The belly of a small camera quadcopter holds its battery and carries its circuit-board frame; positions are from the middle of the rotors at floor level, nose toward -y. The board is 1.2 mm thick and its underside is at z 15.8, with 1.6 mm holes at (-16, -14) and (15.6, -18.2) to locate it and 1.4 x 7 mm screws, driven from below, at (±12, -22.8) and (±16, 10.5) into an upper shell, which shares a lens bezel 10.2 mm across with an 11.2 x 1 mm flange ending at y -32.5, z 22.8; the camera's barrel, 7 mm across, runs from inside the bezel back to y -28.8 on the same axis. The battery, 25 x 43 x 9 mm and up to 10 mm when swollen, slides in from the tail to y -15.2 against a 2.4 mm cushion and must come out by hand; an antenna disc 9 x 1.6 mm stands at (-15.1, 18.3, 9.9), facing sideways. Allow 20 N upward on the belly; yearly need 100,000.

Taking the battery out by hand without a loose door decides this shell. It is black ABS, injection moulded 1.2 mm thick, and a tongue of its own floor is the latch: 10 mm wide between two slits, with a hook 2.6 mm high behind the battery. A thumb 27 mm from the root bends it clear with about 2 N, at 2 x 27/(2.4 x 2,200) = 1% strain.

Two rails 26.1 mm apart guide the battery to an end wall with two buttresses, and the mouth narrows on a ramp so that no step catches the pouch. Pegs of 1.4 mm locate the board, and posts and blocks under it hold the screw wells.

At the nose the shell rises to the lens axis and holds half of the groove for the bezel's flange. The antenna sits in a niche open downward, with a notch for its lead. Everything draws straight up or down, so the mould needs no slide.

CAD program (CadQuery, mm):

```python
"""Lower shell."""

import math
import cadquery as cq

DECK_T = 1.2
DECK_TOP = 17
DECK_Z = DECK_TOP - DECK_T
LENS_Z = 22.8
DECK_HALF = 18.1
SCREWS = [(side * x, y) for x, y in ((12, -22.8), (16, 10.5)) for side in (-1, 1)]
REAR_SCREWS = SCREWS[2:]
SCREW_CLEAR = 1.7
PEGS = [(-16, -14), (15.6, -18.2)]
PEG_D = 1.4
COAX_NOTCH_W = 1.3  # open to the side, in the deck and in the lower shell
WALL, DRAFT, OVER_ALL = 1, 0.6, 40
BELLY_Z, TUB_WALL = 4.2, 1.2
TUB = [(25, 20, -34.7, 28.9, -5, 3.2, 4.2), (20, 19.85, -34.55, 28.7, -5, 3.2, 4.2), (15.5, 19.6, -34.3, 28.4, -5, 3.2, 4.2), (11.5, 18.4, -30.8, 28.1, -5, 3.6, 5),
       (8, 16.8, -25.8, 27.7, -5, 4, 6), (5.5, 15, -21.8, 27.2, -5, 4.2, 7), (BELLY_Z, 12.4, -19, 26, -5, 4.2, 7)]  # underside
SNOUT_Y, SNOUT_R, SNOUT_L, SNOUT_ROOT_R = -36.2, 6.15, 9, 7.3
TONGUE_HALF, TONGUE_Y, TONGUE_LEAN = 7.2, -26, 0.4  # the lower shell rises to the lens axis at the nose
WELL_D, POST_D = 3.1, 5
LUG_Z, LUG_L = 9, 1.5  # the lugs round the rear screws
RIB = 1.1
TUB_FILLET = TUB_WALL / 2
RIB_CORNER_R, RIB_END_R = 1, 0.35
COLLAR_HALF, COLLAR_PLAY = 7, 0.4  # the wall behind the bezel's flange, half in each shell
BAY_HALF, RAIL_Z, RAIL_END, MOUTH_RAIL = 13.05, 10.5, 1.2, 1.4
BAY_WALL_Y = PEGS[1][1]  # the end wall carries the left peg
BAY_FRONT = BAY_WALL_Y + RIB / 2 + 0.05
BUTTRESS_X, BUTTRESS_L, PEG_TIE_L = 6, 6, 8
CATCH_W, CATCH_ROOT, CATCH_SLIT, HOOK_H, HOOK_LAND, HOOK_RAMP = 10, 7, 1.2, 2.6, 0.6, 5.4
FLANK_Y, FLANK_Z, FLANK_LEAD = 24.2, 8, (0.4, 1)  # the bay's sides end in a lead-in, and bare the cell's tail to finger and thumb
MOUTH_Y, MOUTH_R, MOUTH_LEAN, MOUTH_RAMP = 17, 2.5, 3, 3
BEZEL_D = 10.2
BEZEL_Y = -36.7
BEZEL_L = 4.2
FLANGE_D, FLANGE_T, BEZEL_PLAY = 11.2, 1, 0.15
BARREL_D = 7
CELL = (25, 43, 9)  # over its wrap and protection board
CELL_Z = BELLY_Z + TUB_WALL
PAD = (12, 6, 3)
PAD_SQUEEZE = 0.6
CELL_FRONT = BAY_FRONT + PAD[2] - PAD_SQUEEZE
CELL_REAR = CELL_FRONT + CELL[1]
ANTENNA_T = 1.6
ANTENNA_AT = (-15.1, 18.3, 9.9)
NICHE_X, NICHE_Y = ANTENNA_AT[0] + ANTENNA_T / 2, 13.6  # the flat in the lower shell that carries the antenna


def drafted(plan, z, length, draft):
    """A sketch drawn out from z along the length. It widens by the draft on its way and keeps its corners."""
    grow = abs(length) * math.tan(math.radians(draft))
    solids = []
    for face in plan:
        start = face.outerWire()
        end = start.offset2D(grow, "intersection")[0]
        solids.append(cq.Solid.makeLoft([start.translate(cq.Vector(0, 0, z)), end.translate(cq.Vector(0, 0, z + length))]))
    return cq.Workplane(obj=cq.Compound.makeCompound(solids))


def cones(points, z, bottom_r, top_r, height):
    """Upright cones at the points, with their tops at z."""
    cone = cq.Solid.makeCone(bottom_r, top_r, height, cq.Vector(0, 0, z - height), cq.Vector(0, 0, 1))
    return cq.Workplane("XY").pushPoints(points).eachpoint(lambda loc: cone.moved(loc), True)


def seams(body, *parts):
    """The edges of a body that none of its parts had: those where the parts meet."""
    old = [edge for part in parts for edge in part.edges().vals()]
    return cq.Compound.makeCompound(body.edges().vals()).cut(*old).Edges()


def smooth(rows, steps):
    """More rows, on a smooth curve through the given ones."""
    padded = [[2 * a - b for a, b in zip(*rows[:2])], *rows, [2 * b - a for a, b in zip(*rows[-2:])]]
    spans = [padded[k:k + 4] for k in range(len(rows) - 1)]
    curve = lambda t, a, b, c, d: b + t * (c - a + t * (2 * a - 5 * b + 4 * c - d + t * (3 * (b - c) + d - a))) / 2
    return [[curve(i / steps, *column) for column in zip(*span)] for span in spans for i in range(steps)] + [list(rows[-1])]


def level(z, half, nose, tail, widest, ahead, behind, start=0, count=32):
    """One closed level line of a shell: a superellipse, fuller or leaner at each end. start: the angle from +x at which it closes."""
    points = []
    for k in range(count):
        angle = math.radians(start + 360 * k / count)
        c, s = math.cos(angle), math.sin(angle)
        power, length = (behind, tail - widest) if s > 0 else (ahead, widest - nose)
        r = (abs(c) ** power + abs(s) ** power) ** (-1 / power)
        points.append(cq.Vector(half * r * c, widest + length * r * s, z))
    return cq.Wire.assembleEdges([cq.Edge.makeSpline(points, periodic=True, parameters=list(range(count + 1)))])


def dome(rows, wall=0.0):
    """A solid lofted through rows, from its open end to its closed one. With wall: the room inside it."""
    fine, levels = smooth(rows, 40), smooth(rows, 2)
    if wall:
        way, last = math.copysign(1, rows[-1][0] - rows[0][0]), len(levels) - 1
        for k, row in enumerate(levels):
            row[0] -= way * wall * (k / last) ** 2
            near = [(r, math.sqrt(wall ** 2 - (r[0] - row[0]) ** 2)) for r in fine if abs(r[0] - row[0]) < wall]
            row[1:4] = min(r[1] - d for r, d in near), max(r[2] + d for r, d in near), min(r[3] - d for r, d in near)
    return cq.Workplane(obj=cq.Solid.makeLoft([level(*row, start=135 if wall else 0) for row in levels]))


def along_lens(y):
    """A workplane on the lens axis at y, whose z points to the tail."""
    return cq.Workplane(cq.Plane(origin=(0, y, LENS_Z), xDir=(1, 0, 0), normal=(0, 1, 0)))


def snout():
    return cq.Solid.makeCone(SNOUT_R, SNOUT_ROOT_R, SNOUT_L, cq.Vector(0, SNOUT_Y, LENS_Z), cq.Vector(0, 1, 0))


def bezel_bore(ahead=0.5):
    return along_lens(BEZEL_Y - ahead).circle((BEZEL_D + BEZEL_PLAY) / 2).extrude(BEZEL_L + ahead - 0.5)


def bezel_seat(room, radius):
    """Into a shell's room: a collar with the bore for the bezel, the groove that traps its flange both ways, and a way for the camera's barrel."""
    groove_y, groove_l, groove_r = BEZEL_Y + BEZEL_L - FLANGE_T - BEZEL_PLAY, FLANGE_T + 2 * BEZEL_PLAY, FLANGE_D / 2 + BEZEL_PLAY
    plan = (
        cq.Sketch()
        .push([(0, groove_y + groove_l + WALL - SNOUT_L / 2)])
        .rect(2 * COLLAR_HALF, SNOUT_L)
        .reset().vertices().fillet(RIB_END_R)
    )
    collar = drafted(plan, LENS_Z, 2 * COLLAR_HALF, DRAFT).union(drafted(plan, LENS_Z, -2 * COLLAR_HALF, DRAFT))
    seated = room.cut(collar)
    seated = seated.newObject(seams(seated, room, collar)).fillet(radius)
    return (
        seated
        .union(along_lens(groove_y).circle(groove_r).extrude(SNOUT_Y + SNOUT_L - groove_y - 2).cut(collar))
        .union(bezel_bore())
        .union(along_lens(groove_y).circle(groove_r).extrude(groove_l))
        .union(along_lens(groove_y).circle(BARREL_D / 2 + COLLAR_PLAY).extrude(groove_l + 2 * WALL))
    )


def nose_step():
    """All that lies under the seam between the shells: a level plane, which steps up at the nose."""
    half, lean = TONGUE_HALF, TONGUE_LEAN
    tongue = (
        cq.Workplane("XZ", origin=(0, TONGUE_Y, 0))
        .polyline([(-half - lean, DECK_Z), (half + lean, DECK_Z), (half, LENS_Z), (-half, LENS_Z)])
        .close()
        .extrude(70 + TONGUE_Y)
    )
    return cq.Workplane("XY", origin=(0, 0, DECK_Z - 40)).box(120, 140, 40, centered=(True, True, False)).union(tongue)


def coax_notch():
    """Over the antenna, from its lead out to the right."""
    return (
        cq.Workplane("XY", origin=(ANTENNA_AT[0] + COAX_NOTCH_W / 2 - 3, ANTENNA_AT[1], DECK_Z))
        .slot2D(6, COAX_NOTCH_W)
        .extrude(-TUB_WALL - 0.1)
    )


def antenna_niche():
    """A step in the right rear corner, open downward, under a ledge."""
    plan = cq.Sketch().push([(NICHE_X - 0.05 - 5, NICHE_Y + 10)]).rect(10, 20).reset().vertices().fillet(0.5)
    return drafted(plan, DECK_Z - TUB_WALL, -DECK_Z, DRAFT)


def lower_skin():
    # Lugs round the rear screws
    lug_plan = cq.Sketch().push([(x, y - LUG_L / 2) for x, y in REAR_SCREWS]).slot(LUG_L, WELL_D + 2 * RIB, 90)
    lugs = drafted(lug_plan, LUG_Z, DECK_Z - LUG_Z - 1, 1).edges("<Z").fillet(0.5)
    # The cell's latch between its two slits
    slits = (
        cq.Workplane("XY", origin=(0, 0, CELL_Z))
        .pushPoints([(s * (CATCH_W + CATCH_SLIT) / 2, CATCH_ROOT + CELL[1] / 2) for s in (-1, 1)])
        .slot2D(CELL[1], CATCH_SLIT, 90)
        .extrude(-2 * TUB_WALL)
    )
    skin = dome(TUB).union(snout()).union(lugs).union(cell_hook()).cut(slits).cut(antenna_niche()).cut(coax_notch())
    # Screw wells
    clearance = cq.Workplane("XY", origin=(0, 0, DECK_Z - WALL)).pushPoints(SCREWS).circle(SCREW_CLEAR / 2).extrude(WALL)
    return skin.cut(cones(SCREWS, DECK_Z - WALL, WELL_D / 2 + 0.12, WELL_D / 2, 12)).cut(clearance)


def bay_mouth(length=14):
    """It narrows into the bay on a ramp, so that no step meets the cell."""
    lean = (DECK_TOP - CELL_Z) * math.tan(math.radians(MOUTH_LEAN))
    openings = []
    for y, half in ((MOUTH_Y - MOUTH_RAMP, BAY_HALF - lean), (MOUTH_Y, BAY_HALF), (MOUTH_Y + length, BAY_HALF)):
        points = [(-half, CELL_Z), (half, CELL_Z), (half + lean, DECK_TOP), (-half - lean, DECK_TOP), (-half, CELL_Z)]
        opening = cq.Sketch().polygon(points).vertices("<Y").fillet(MOUTH_R).reset()
        openings.append(opening.moved(cq.Location(cq.Vector(0, 0, -y))))
    return cq.Workplane("XZ").placeSketch(*openings).loft(ruled=True)


def flank_cut():
    across, along = FLANK_LEAD
    half = [(BAY_HALF - across, FLANK_Y - 2 * along), (BAY_HALF + across, FLANK_Y), (DECK_HALF, FLANK_Y), (DECK_HALF, 30)]
    plan = cq.Sketch().polygon(half + [(-x, y) for x, y in reversed(half)] + half[:1])
    return drafted(plan, FLANK_Z, DECK_TOP - FLANK_Z, MOUTH_LEAN)


def cell_hook():
    """The cell's nose presses its ramp down on the way in, and a thumb to let the cell out."""
    tip = CELL_REAR + HOOK_LAND + HOOK_RAMP
    side = (
        cq.Sketch()
        .polygon([(FLANK_Y, BELLY_Z), (tip, BELLY_Z), (tip, CELL_Z - 0.2), (CELL_REAR + HOOK_LAND, CELL_Z + HOOK_H), (CELL_REAR, CELL_Z + HOOK_H), (CELL_REAR, CELL_Z),
                  (FLANK_Y, CELL_Z), (FLANK_Y, BELLY_Z)])
        .vertices(cq.selectors.NearestToPointSelector((CELL_REAR, CELL_Z, 0)))
        .fillet(TUB_FILLET)
        .reset()
    )
    return cq.Workplane("YZ", origin=(-CATCH_W / 2, 0, 0)).placeSketch(side).extrude(CATCH_W)


def bay_walls():
    """End wall with its buttresses, the rails that guide the cell, the right peg's tie, and the blocks round the rear screws and the antenna's niche."""
    rail_x, post_y = BAY_HALF + RIB / 2 + (DECK_Z - RAIL_Z) * math.tan(math.radians(DRAFT)), REAR_SCREWS[0][1]
    tie_x, block_y, mouth_w = rail_x + PEG_TIE_L / 2, (OVER_ALL + post_y) / 2, MOUTH_RAIL - RIB / 2
    plan = (
        cq.Sketch()
        .push([(0, BAY_WALL_Y)]).rect(2 * (BAY_HALF + PEG_TIE_L), RIB)
        .push([(s * BUTTRESS_X, BAY_WALL_Y - BUTTRESS_L / 2) for s in (-1, 1)]).rect(RIB, BUTTRESS_L)
        .push([(s * rail_x, (OVER_ALL + BAY_WALL_Y) / 2) for s in (-1, 1)]).rect(RIB, OVER_ALL - BAY_WALL_Y)
        .push([(-tie_x, PEGS[0][1])]).rect(PEG_TIE_L, RIB)
        .push([(s * tie_x, post_y) for s in (-1, 1)]).rect(PEG_TIE_L, POST_D)
        .push([(-tie_x, block_y)]).rect(PEG_TIE_L, OVER_ALL - post_y)
        .push([(rail_x + mouth_w / 2, block_y)]).rect(mouth_w, OVER_ALL - post_y)
        .reset().clean()
        .vertices("<Y").fillet(RIB_END_R)
        .reset()
        .vertices(cq.selectors.BoxSelector((-rail_x, BAY_WALL_Y - RIB, -1), (rail_x, BAY_WALL_Y + RIB, 1)))
        .fillet(RIB_CORNER_R)
        .reset()
    )
    walls = drafted(plan, DECK_Z, BELLY_Z - DECK_Z, DRAFT)
    # Posts over the front screw wells
    return walls.union(cones(SCREWS[:2], DECK_Z, POST_D / 2 + 0.15, POST_D / 2, DECK_Z - BELLY_Z))


def lower_room():
    above = cq.Workplane("XY", origin=(0, TONGUE_Y, DECK_Z)).box(2 * OVER_ALL, 2 * OVER_ALL, OVER_ALL, centered=(True, False, False))
    tub = bezel_seat(dome(TUB, TUB_WALL), TUB_FILLET).cut(above)
    walls = bay_walls()
    room = tub.cut(walls)
    gutters = [e for e in room.edges().vals() if abs(e.positionAt(0.5).x) > BAY_HALF + RIB / 2 and e.positionAt(0.5).y > BAY_WALL_Y]
    corners = [e for e in seams(room, tub, walls) + gutters if e.positionAt(0.5).z < DECK_Z - 0.1]
    room = room.newObject(corners).fillet(TUB_FILLET)
    # Between their ends the rails are only half as high as the cell
    for side, front in ((-1, PEGS[0][1]), (1, BAY_WALL_Y)):
        start, length = front + RIB / 2 + RAIL_END, REAR_SCREWS[0][1] - POST_D / 2 - front - RIB / 2 - 2 * RAIL_END
        dip = (
            cq.Sketch()
            .push([(start + length / 2, (RAIL_Z + DECK_Z) / 2)])
            .rect(length, DECK_Z - RAIL_Z)
            .reset().vertices("<Y").fillet(RIB_CORNER_R)
            .reset()
        )
        room = room.union(cq.Workplane("YZ", origin=(side * (BAY_HALF + RIB / 2) - RIB, 0, 0)).placeSketch(dip).extrude(2 * RIB))
    room = room.union(bay_mouth())
    # Pegs that locate the board
    room = room.cut(cones(PEGS, DECK_Z, PEG_D / 2 + 0.15, PEG_D / 2, DECK_Z - BELLY_Z))
    return room.cut(cell_hook()).union(flank_cut())


def pegs():
    return (
        cq.Workplane("XY", origin=(0, 0, DECK_Z))
        .pushPoints(PEGS)
        .circle(PEG_D / 2)
        .extrude(DECK_T + 0.3)
        .edges(">Z")
        .chamfer(0.3)
    )


result = lower_skin().cut(lower_room()).intersect(nose_step()).union(pegs())
```
